Design the piece that ties a suspension tube to the crossbar of a hoist-hung glass lifter. Below it lies the crossbar, a 50 mm square tube with 8 mm corner radii; on top, at right angles, lies the 50 mm wide suspension tube. Two square M8 U-bolts come up round the crossbar, each with legs 60 mm apart and tightened to 5 kN a leg. The hoist pulls up with 3.3 kN, 60 mm to one side of the crossbar's centre. Sixty a year are needed, for dry workshops.

The hoist tries to peel this plate off the crossbar, so the U-bolts must hold it down on both sides of the tube above. I set them 80 mm apart. A nut then clears the tube by about 7 mm, which leaves room for the weld and a socket.

The plate tips about the far edge of the bar's flat, 17 mm from centre. The near legs hold it down 47 mm from that edge, but the far legs pull 13 mm beyond it and so help the hoist. Each leg therefore needs a preload of 3.3 × 77 / (2 × (47 − 13)) = 3.7 kN. It has 5 kN, so the plate can't tip.

Tightening sets the thickness. Each leg pulls 13 mm outside the bar's flat: 5 kN × 13 mm on a strip 50 mm wide gives 122 MPa at 8 mm. At 6 mm it would be 217 MPa, close to the yield of S235. The outline is 80 × 100 mm with 8 mm corners and four 9 mm holes, all laser cut in one pass. It is zinc plated after welding.

The part in OpenSCAD (millimetres):

```openscad
// Saddle plate.

$fn = 96;

eps = 0.01;
sides = [-1, 1];
plate_t = 8;   // thickness
base = 80;     // width across the crossbar
base_r = 8;    // corner radius
u_pitch = 60;
clear_m8 = 9;
saddle_w = 100;
saddle_u_y = 40;

module rounded_rectangle(width, height, radius) {
    offset(r = radius)
        square([width - 2 * radius, height - 2 * radius], center = true);
}

difference() {
    linear_extrude(plate_t)
        rounded_rectangle(base, saddle_w, base_r);

    for (s = sides, t = sides)
        translate([s * u_pitch / 2, t * saddle_u_y, -eps])
            cylinder(d = clear_m8, h = plate_t + 2 * eps);
}
```
